Under each motor of a drone sits a housing with electronics, open below. This part closes it and carries the landing leg, so it is what a mechanic changes when a leg breaks. Annual need: 480.

Datum: middle of the upper face, x outward, z up.
- The housing's rim is 96 x 48 mm, with M3 threads at x ±44, y ±20.
- The leg is a carbon tube, 18 mm outside, 15 mm inside and 300 mm long, upright on the datum's axis. Its rubber foot has a sole 6 mm thick under the tube's end. The ground is 310 mm below the datum.
- No cable may hang on this part.

A landing at 1 m/s with full load pushes the leg up with 440 N. In flight the leg and its rubber foot must not drop off. Rain that gets into the housing has to run out.

With the ground 310 mm down, the tube's 300 mm and a rubber sole leave only a few millimetres for the plate. It is 4 mm thick, and the leg's end butts against its underside. The 440 N therefore goes straight into the plate and not through the glue.

Around the tube stands a socket, 23 mm outside and bored 18.1 mm, reaching 30 mm below the upper face. That gives nearly 26 mm of glued length, or about 1,440 mm². Even if the glue took the whole landing alone, it would see only 0.3 MPa.

Plate and socket are milled as one piece from 7075-T6 and anodised, so there is no weld where the leg levers on the plate. Four 3.4 mm holes match the housing's threads, and a fifth at x = 40 drains it. A broken leg comes away with its floor after four screws.

The part in FreeCAD (millimetres):

```python
"""Pod floor."""

import FreeCAD as App
import Part
from FreeCAD import Vector

GLUE_GAP = 0.1
LEAD_IN = 0.5
CLEAR = {3: 3.4, 4: 4.5, 5: 5.5}
POD_LENGTH = 96
POD_W = 48
FLOOR_T = 4
FLOOR_SCREWS = (88, 40)
FLOOR_DRAIN_X = 40
LEG_D = 18
LEG_SOCKET_D = 23
LEG_SOCKET_DEPTH = 26


def corners(length, width, x=0, y=0):
    return [(x + a * length / 2, y + b * width / 2) for a in (-1, 1) for b in (-1, 1)]


floor = Part.makeBox(POD_LENGTH, POD_W, FLOOR_T, Vector(-POD_LENGTH / 2, -POD_W / 2, -FLOOR_T))
upright = [e for e in floor.Edges if abs(e.CenterOfMass.z + FLOOR_T / 2) < 0.01]
floor = floor.makeFillet(2, upright)
holes = [
    Part.makeCylinder(CLEAR[3] / 2, FLOOR_T + 2, Vector(x, y, -FLOOR_T - 1))
    for x, y in corners(*FLOOR_SCREWS) + [(FLOOR_DRAIN_X, 0)]
]
floor = floor.cut(holes)

bottom = -FLOOR_T - LEG_SOCKET_DEPTH
socket = Part.makeCylinder(LEG_SOCKET_D / 2, LEG_SOCKET_DEPTH, Vector(0, 0, bottom))
socket = socket.cut(
    Part.makeCylinder((LEG_D + GLUE_GAP) / 2, LEG_SOCKET_DEPTH, Vector(0, 0, bottom))
)
floor = floor.fuse(socket).removeSplitter()
rims = [e for e in floor.Edges if abs(e.CenterOfMass.z - bottom) < 0.01]
floor = floor.makeChamfer(LEAD_IN, rims)

result = floor
Part.show(result)
```
